A robot gripper squeezes a 66 mm drink can between a swinging jaw and this standing finger, and 300 are built a year. From the jaw's axis, the finger's flat seat lies 21 mm to one side and is centred 14.5 mm back, with four M3 threads on a 16 mm square; the can touches about 75 mm ahead, where the gripping face slopes 20° toward the hand's middle line and carries a 42 × 24 mm rubber pad with four 2 mm rivets at 34 × 12 mm. The jaw presses with 22 N, the can's side may add 11 N of weight, and the tip should reach at least 100 mm ahead.

The finger is a cantilever, and its weak place is the front pair of screw holes. There the 22 N act on a lever of about 80 mm, over 25 − 2 × 3.4 = 18.2 mm of width. In 2.5 mm sheet that is 93 MPa, and 140 MPa with the extra 11 N, against a yield of about 195 MPa. Sheet of 1.5 mm would bend for good under the grip alone.

A plain strip of 5052-H32 does the work: laser-cut, 25 mm wide, with two 20° bends that form a joggle. The slope between them is 46 mm long and takes the pad and its four 2.2 mm rivet holes. Beyond it a 17 mm tip runs parallel to the seat and ends 111 mm ahead of the jaw's axis.

A second set of four screw holes lies 30 mm further forward, and the tip has two 3.4 mm holes. The aluminium is left bare.

The part in CadQuery (millimetres):

```python
"""Fixed finger. Bears the jaw's 22 N at stall and the payload, 80 from its screws."""

import math
import cadquery as cq
from cadquery.selectors import NearestToPointSelector

M3_HOLE = 3.4
GRID = 8  # pitch of every servo and bracket pattern
SQUARE = [(a * GRID, b * GRID) for a in (-1, 1) for b in (-1, 1)]
FLANGE_Y = 13.5
FLANGE_X = [-6.5 - k * GRID for k in range(4)]
SIDE_W = 26
SIDE_REACH = 7.5
FINGER_SEAT = FLANGE_Y + SIDE_REACH
FINGER_AT = FLANGE_X[1]
FINGER_W, FINGER_KNEE, FINGER_SLOPE, FINGER_RAMP, FINGER_TIP = 25, 51, 20, 46, 17
FINGER_T, FINGER_SPARE, TIP_HOLE_Z = 2.5, 15.5, 6
PAD_RIVETS = (34, 12)
RIVET_HOLE = 2.2


def polar(length, angle):
    return cq.Vector(length * math.cos(math.radians(angle)), length * math.sin(math.radians(angle)))


KNEE = cq.Vector(FINGER_KNEE, FINGER_SEAT + FINGER_T / 2)
FINGER_PAD_SPOT = cq.Plane(
    origin=KNEE + polar(FINGER_RAMP / 2, -FINGER_SLOPE),
    xDir=polar(1, -FINGER_SLOPE),
    normal=polar(1, -FINGER_SLOPE - 90),
)

# The section of bent sheet whose middle runs from heel to tip
heel = cq.Vector(FINGER_AT - SIDE_W / 2, KNEE.y)
toe = KNEE + polar(FINGER_RAMP, -FINGER_SLOPE)
tip = toe + cq.Vector(FINGER_TIP, 0)
square_end = cq.Vector(0, FINGER_T / 2)
mitre = cq.Vector(math.tan(math.radians(FINGER_SLOPE / 2)), 1) * (FINGER_T / 2)
upper = [heel + square_end, KNEE + mitre, toe + mitre, tip + square_end]
lower = [heel - square_end, KNEE - mitre, toe - mitre, tip - square_end]

finger = (
    cq.Workplane("XY")
    .polyline(lower + upper[::-1])
    .close()
    .extrude(FINGER_W / 2, both=True)
    # insides of the bends, then their outsides
    .edges(NearestToPointSelector(lower[1].toTuple()) + NearestToPointSelector(upper[2].toTuple()))
    .fillet(FINGER_T)
    .edges(NearestToPointSelector(upper[1].toTuple()) + NearestToPointSelector(lower[2].toTuple()))
    .fillet(2 * FINGER_T)
    # corners of both ends
    .edges("|Y")
    .fillet(1.5)
)

screw_holes = (
    cq.Workplane("XZ")
    .pushPoints([(at + x, z) for at in (FINGER_AT, FINGER_SPARE) for x, z in SQUARE])
    .circle(M3_HOLE / 2)
    .extrude(-2 * FINGER_SEAT)
)
tip_holes = (
    cq.Workplane("XZ")
    .pushPoints([(toe.x + FINGER_TIP / 2, s * TIP_HOLE_Z) for s in (-1, 1)])
    .circle(M3_HOLE / 2)
    .extrude(-2 * FINGER_SEAT)
)
rivet_holes = (
    cq.Workplane(FINGER_PAD_SPOT)
    .rarray(*PAD_RIVETS, 2, 2)
    .circle(RIVET_HOLE / 2)
    .extrude(2 * FINGER_T, both=True)
)

result = finger.cut(screw_holes).cut(tip_holes).cut(rivet_holes)
```
